- Fourth of five reductions in a micro servo; it passes the torque on to the output gear.
- Turns on a fixed, hardened 1 mm pin. z 0 is the top of the gear below, on which it rests with a 0.02 mm film of grease between.
- Driven by an 11-tooth pinion, module 0.3, 25°, profile shift +0.3, at 6.0 mm centres, z −0.23 to 1.35.
- Drives a 31-tooth wheel, module 0.3, 25°, profile shift −0.25, at the same 6.0 mm centres, z 1.37 to 3.17. Tooth load there is 127 N at stall.
- A bush on the pin limits it upwards at z 3.34.
- Another pin, 0.8 mm thick, stands 5.2 mm from its axis, past its full height.
- Greased, dry space; about 255 rpm at most.
- Lowered onto its pin from above.
- Needed: 30,000 a year, plus spares.

At module 0.3 a 6.0 mm centre distance means 40 teeth per pair. That gives a 29-tooth wheel for the driving pinion and a nine-tooth pinion for the driven wheel. At 9.05 mm across, the wheel clears the neighbouring pin by 0.27 mm.

The pinion stands directly on the wheel, with no gap for a hob to run out, so both are moulded in steel as one piece. 16MnCr5 is case hardened: hard flanks over a tough core, for 127 N on very small teeth.

The wheel's face is 1.1 mm, which keeps it 0.25 mm below the driven wheel that overlaps it. The gear is 3.2 mm long, so its pinion covers the driven wheel's whole width and still has 0.12 mm under the bush.

The bore is cut to 1.015 mm after moulding and leaves 0.57 mm of steel under the pinion's roots. A 0.3 mm chamfer at the wheel's end finds the pin.

The model, in CadQuery:

```python
"""Top gear. Its z 0 is the wheel's underside, 0.02 above the top of the gear below."""

from math import acos, cos, pi, radians, sin, sqrt, tan
import cadquery as cq


class Gear:
    def __init__(self, module, teeth, shift, d, angle=20, dedendum=1.2, backlash=0.02):
        self.module, self.teeth, self.shift, self.d = module, teeth, shift, d
        self.angle, self.dedendum, self.backlash = angle, dedendum, backlash


MAIN_PINION = Gear(0.3, 9, 0.25, 3.42, 25, 1.15, 0.01)
TOP_WHEEL = Gear(0.3, 29, -0.3, 9.05, 25, 1.2, 0.01)  # two teeth fewer than the driven wheel, as its driving pinion has 11, not nine
ROOT_FILLET = 0.35  # in modules


def root_d(gear):
    return gear.module * (gear.teeth + 2 * (gear.shift - gear.dedendum))


CLOSE_PLAY = 0.015
BREAK, LEAD_IN = 0.1, 0.3
TOP_FACE = 1.1
TOP_WHEEL_Z = 17.25  # this and the next count from the underside of the servo's case; only their difference matters here
TOP_PINION_Z = 20.45  # its upper end
TOP_GEAR_L = TOP_PINION_Z - TOP_WHEEL_Z
PIN_D = 1.0


def half_tooth(gear, r):
    """Half the angle that an involute tooth takes up at radius r."""
    pressure, base = radians(gear.angle), gear.module * gear.teeth / 2 * cos(radians(gear.angle))
    thickness = gear.module * (pi / 2 + 2 * gear.shift * tan(pressure)) - gear.backlash
    roll = acos(min(base / r, 1))
    return thickness / (gear.module * gear.teeth) + tan(pressure) - pressure - tan(roll) + roll


def toothed(gear):
    """Spur gear outline with rounded roots and a tooth on +x."""
    tip, root, rounding = gear.d / 2, root_d(gear) / 2, ROOT_FILLET * gear.module
    low = root + rounding
    foot = max(low, gear.module * gear.teeth / 2 * cos(radians(gear.angle)))
    radii = [foot + (tip - foot) * (k / 4) ** 1.5 for k in range(5)]
    pitch, bulge = 2 * pi / gear.teeth, rounding * (1 - sqrt(0.5))

    def point(r, angle):
        return (r * cos(angle), r * sin(angle))

    def flank(r, tooth, side, aside=0):
        return point(r, tooth * pitch + side * (half_tooth(gear, max(r, low)) + aside / r))

    outline = cq.Workplane("XY").moveTo(*flank(root, 0, -1, rounding))
    for k in range(gear.teeth):
        outline = outline.threePointArc(flank(root + bulge, k, -1, bulge), flank(low, k, -1))
        if foot > low:
            outline = outline.lineTo(*flank(foot, k, -1))
        outline = (
            outline.spline([flank(r, k, -1) for r in radii[1:]], includeCurrent=True)
            .threePointArc(point(tip, k * pitch), flank(tip, k, 1))
            .spline([flank(r, k, 1) for r in radii[-2::-1]], includeCurrent=True)
        )
        if foot > low:
            outline = outline.lineTo(*flank(low, k, 1))
        outline = outline.threePointArc(
            flank(root + bulge, k, 1, bulge), flank(root, k, 1, rounding)
        ).threePointArc(point(root, (k + 0.5) * pitch), flank(root, k + 1, -1, rounding))
    return outline.close()


wheel = TOP_WHEEL
face = TOP_FACE
pinion = MAIN_PINION
length = TOP_GEAR_L
bore = PIN_D + CLOSE_PLAY

result = (
    toothed(wheel)
    .extrude(face)
    .union(toothed(pinion).extrude(length))
    .faces(">Z")
    .workplane(origin=(0, 0, 0))
    .cskHole(bore, bore + 2 * BREAK, 90)
    .faces("<Z")
    .workplane(origin=(0, 0, 0))
    .cskHole(bore, bore + 2 * LEAD_IN, 90)
)
```
